Two of a robot's wrist motors each drive a spur pinion through a short shaft that plugs into the motor. Design the shaft, one type for both. Distances are from the motor's mounting face.

- Motor socket: 42.5 mm deep. The first 9 mm are a plain 15 mm bore; behind it is an involute spline, module 0.8, 16 teeth, 25°. The socket's floor has an M5 thread for a draw screw.
- Pinion: bore 14.989, from 18 to 57 mm outside the face, with a keyway for a 5 x 5 x 16 key. It is pressed on.
- The pinion's pitch diameter is 100 mm, and the middle of its teeth is up to 48 mm from the face.
- Peak torque 25 N m, up to 4,500 rpm, both directions.
- Oil mist around the pinion.
- The motor must be replaceable without cutting or heating.
- 3,000 a year.

The spline carries torque but can't centre a fast pinion, so an 8 mm pilot, ground to 14.98 mm, sits in the socket's plain mouth. A 22 mm collar, 18 long, bears on the motor's shaft and sets the pinion's place. Beyond it is a ground, keyed seat 30 mm long.

A 5.5 mm hole runs right through for a long M5 screw, which draws the shaft home and lets it out again for a motor change.

At peak the teeth push with 25 / 0.05 = 500 N, or 532 with the radial part. On 48 mm that bends the bored pilot by 79 MPa. The hob's run-out neck, 10.6 mm, is weakest in torsion: 25,000 / 217 = 115 MPa. With reversing load I want a tempered steel, 42CrMo4, turned from drawn bar. The spline is hardened against wear.

The model, in FreeCAD:

```python
"""Motor quill. z starts at its splined end, inside the motor, and points outward; the motor's mounting face is at z = 42."""

import math
import FreeCAD as App
import Part
from FreeCAD import Vector

X, Z = Vector(1, 0, 0), Vector(0, 0, 1)
ORIGIN = Vector(0, 0, 0)
LEAD_IN = 0.5
SNUG, LOCATE = 0.006, 0.02  # how much the pinion's seat is over 15; play of the pilot, which is pushed in by hand


def polar(radius, degrees):
    return Vector(radius * math.cos(math.radians(degrees)), radius * math.sin(math.radians(degrees)), 0)


class Spline:
    """Involute, and centred on its flanks; the teeth have a gear's depth and a pressure angle of 25 degrees"""

    def __init__(self, module, teeth, run_out):
        self.module = module
        self.teeth = teeth
        self.run_out = run_out  # length of the neck that the hob runs into
        self.d = module * (teeth + 2)
        self.neck = round(module * (teeth - 2.5) - 0.2, 1)


WRIST_KEY = (5, 5, 16, 3)  # width, height, length and depth of its seat
WRIST_SPLINE = Spline(0.8, 16, 10)
SPLINE_ANGLE = 25
SPLINE_PLAY = 0.08
SOCKET, SOCKET_PILOT = 42, 8  # how deep the shaft enters the motor, and the length of the pilot that centres it there
SPLINE_LENGTH = SOCKET - SOCKET_PILOT - WRIST_SPLINE.run_out
QUILL_HOLE = 5.5
KEY_Z = 75  # z of the key's middle

# diameter and length of each, from z = 0
STEPS = [
    (WRIST_SPLINE.d, SPLINE_LENGTH),
    (WRIST_SPLINE.neck, WRIST_SPLINE.run_out),
    (15 - LOCATE, SOCKET_PILOT),
    (22, 18),
    (15 + SNUG, 30),
]


def flank(module, teeth, radius, backlash, angle=20):
    """Half the angle that an involute tooth spans at that radius."""
    pitch = module * teeth / 2
    roll = [math.acos(min(1, pitch * math.cos(math.radians(angle)) / r)) for r in (pitch, radius)]
    return math.degrees((math.pi * module / 2 - backlash) / 2 / pitch + math.tan(roll[0]) - roll[0] - math.tan(roll[1]) + roll[1])


def tooth_flanks(module, teeth, backlash, angle, heights):
    radii = [module * (teeth / 2 + h) for h in heights]
    return [[polar(r, k * 360 / teeth + s * flank(module, teeth, r, backlash, angle)) for r in radii[::-s]]
            for k in range(teeth) for s in (-1, 1)]


def toothed(module, teeth, backlash, angle, heights):
    flanks = tooth_flanks(module, teeth, backlash, angle, heights)
    edges = []
    for a, b in zip(flanks, flanks[1:] + flanks[:1]):
        edges.append(Part.Arc(*a).toShape())
        edges.append(Part.LineSegment(a[-1], b[0]).toShape())
    return Part.Face(Part.Wire(edges))


def key_outline(key, x, z):
    """A slot along z, in the plane at that x."""
    r = key[0] / 2
    half = key[2] / 2 - r
    a, b = Vector(x, -r, z - half), Vector(x, r, z - half)
    c, d = Vector(x, r, z + half), Vector(x, -r, z + half)
    return Part.Face(Part.Wire([
        Part.Arc(a, Vector(x, 0, z - half - r), b).toShape(),
        Part.LineSegment(b, c).toShape(),
        Part.Arc(c, Vector(x, 0, z + half + r), d).toShape(),
        Part.LineSegment(d, a).toShape(),
    ]))


def shaft_profile(steps, near, far):
    """The outside of a stepped shaft, with a lead-in at both ends; a spline's is as deep as its teeth."""
    corners, z = [], 0
    for d, length in steps:
        corners += [(d / 2, z), (d / 2, z + length)]
        z += length
    first, last = corners[0][0], corners[-1][0]
    return [(first - near, 0), (first, near), *corners[1:-1], (last, z - far), (last - far, z)]


# the turned and bored blank
length = sum(step[1] for step in STEPS)
corners = shaft_profile(STEPS, (WRIST_SPLINE.d - WRIST_SPLINE.neck) / 2, LEAD_IN)
corners = [(QUILL_HOLE / 2, 0)] + corners + [(QUILL_HOLE / 2, length)]
points = [Vector(r, 0, z) for r, z in corners]
quill = Part.Face(Part.makePolygon(points + points[:1])).revolve(ORIGIN, Z, 360)
quill.rotate(ORIGIN, Z, 180 / WRIST_SPLINE.teeth)  # puts the seam in a gap between two teeth

# the spline
teeth = toothed(WRIST_SPLINE.module, WRIST_SPLINE.teeth, SPLINE_PLAY, SPLINE_ANGLE, (-1.25, 0, 1.05))
gaps = Part.makeCylinder(WRIST_SPLINE.d, SPLINE_LENGTH).cut(teeth.extrude(Z * SPLINE_LENGTH))
quill = quill.cut(gaps)

# the keyway
seat = round(STEPS[-1][0]) / 2 - WRIST_KEY[3]
quill = quill.cut(key_outline(WRIST_KEY, seat, KEY_Z).extrude(X * WRIST_KEY[1]))

result = quill
Part.show(result)
```
